A thin stainless tube, 4 mm outside with a 0.4 mm wall, slides along the axis of a single-use surgical instrument to bend its wrist. The part wanted here is fixed on that tube and lets a hardened fork in the robot push and pull it. The fork is 3 mm thick, with an open slot 6.3 mm wide that ends in a half round; the instrument drops into it sideways. The force is 300 N, with peaks of 400 N, over ±3 mm, while the tube may turn at 360° a second. The nearest housing wall beside the tube is 7.5 mm from the axis. Two more walls cross the tube, 7 mm to each side of the fork's middle at mid-stroke; away from the wrist, the tube ends 4 mm from that middle. It is greased with silicone and sterilised by gas. Plan for 60 a year.

The fork has to push in both directions while the tube turns, so the natural shape is a spool. I turn it from 316 bar, the same steel as the tube, which allows a clean laser weld between them.

The groove is 3.1 mm wide, 0.1 mm more than the fork, which keeps the lost motion small. Its floor is 5.9 mm in diameter and leaves 0.2 mm on each side of the slot, so the instrument drops in without a fight.

The flanges are 10 mm across and 1.95 mm thick. The fork touches about 33 mm² of a flange, so 400 N presses with 12 MPa, low enough for a greased, turning contact. Under the groove 0.9 mm of wall remains; its 14.5 mm² carry the 400 N at 28 MPa. The bore is 4.05 mm, close enough to weld.

The cross walls set the collar's length. With 4 mm to each side of its middle, 3 mm of stroke would bring it to 7 mm, right onto them, with no gap for a turning part. So it reaches only 3.5 mm, which leaves 0.5 mm at both ends of the stroke. The tube's own end, at 4 mm, still comes onto the wall at full stroke. I ask the tube's designer to cut it back 0.5 mm, flush with the collar; it then has the same 0.5 mm.

The model, in build123d:

```python
"""Bend collar."""

import math
from functools import cache
from build123d import *

INNER_TUBES = ((4, 3.2), (3, 2), (1.5, 0))  # wrist bend, tip roll and jaw
ADD = Mode.ADD
Z = Vector(0, 0, 1)
HERE = Location()
SIDE = Plane.XZ  # a side view: x and z as drawn, its normal along -y


def spot(frame, *point):
    return (frame * Pos(*point)).position


def heading(frame, way):
    return spot(frame, *way) - frame.position


def outline(corners, plane=Plane.XY):
    """A face through corners (u, v) or (u, v, radius)."""
    ring = [(plane.from_local_coords(c[:2]), c[2] if len(c) > 2 else 0) for c in corners]
    net, edges = control_points(ring), []
    for k, (a, corner, b, weight) in enumerate(net):
        if ring[k][1]:
            edges.append(Edge.make_three_point_arc(a, (a + b + corner * 2 * weight) / (2 + 2 * weight), b))
        if (b - net[(k + 1) % len(net)][0]).length > 1e-5:
            edges.append(Edge.make_line(b, net[(k + 1) % len(net)][0]))
    return Face(Wire(edges))


def turned(profile, mode=ADD, at=HERE):
    """A profile of (diameter, z) or (diameter, z, radius), revolved about z."""
    revolve(at * outline([(p[0] / 2, *p[1:]) for p in profile], SIDE), Axis(at.position, heading(at, Z)), mode=mode)


def control_points(ring):
    """For each corner (point, radius) of a ring: where its arc starts, the corner, where it ends, and the arc's weight."""
    count, net = len(ring), []
    sides = [[ring[(k + step) % count][0] - p for step in (-1, 1)] for k, (p, _) in enumerate(ring)]
    halves = [math.radians(a.get_angle(b)) / 2 for a, b in sides]
    runs = [r / math.tan(half) for (_, r), half in zip(ring, halves)]
    for k, ((p, r), (a, b)) in enumerate(zip(ring, sides)):
        run = r and runs[k] * min(1, 0.98 * a.length / (runs[k] + runs[k - 1]), 0.98 * b.length / (runs[k] + runs[(k + 1) % count]))
        net.append((p + a.normalized() * run, p, p + b.normalized() * run, math.sin(halves[k])))
    return net


@cache
def make_collar(member):
    bore = member + 0.05
    with BuildPart() as collar:
        turned([(bore, -3.5), (10, -3.5), (10, -1.55), (5.9, -1.55), (5.9, 1.55), (10, 1.55), (10, 3.5), (bore, 3.5)])  # its ends stay 0.5 clear of the cross walls
    return collar.part


result = make_collar(INNER_TUBES[0][0])
```
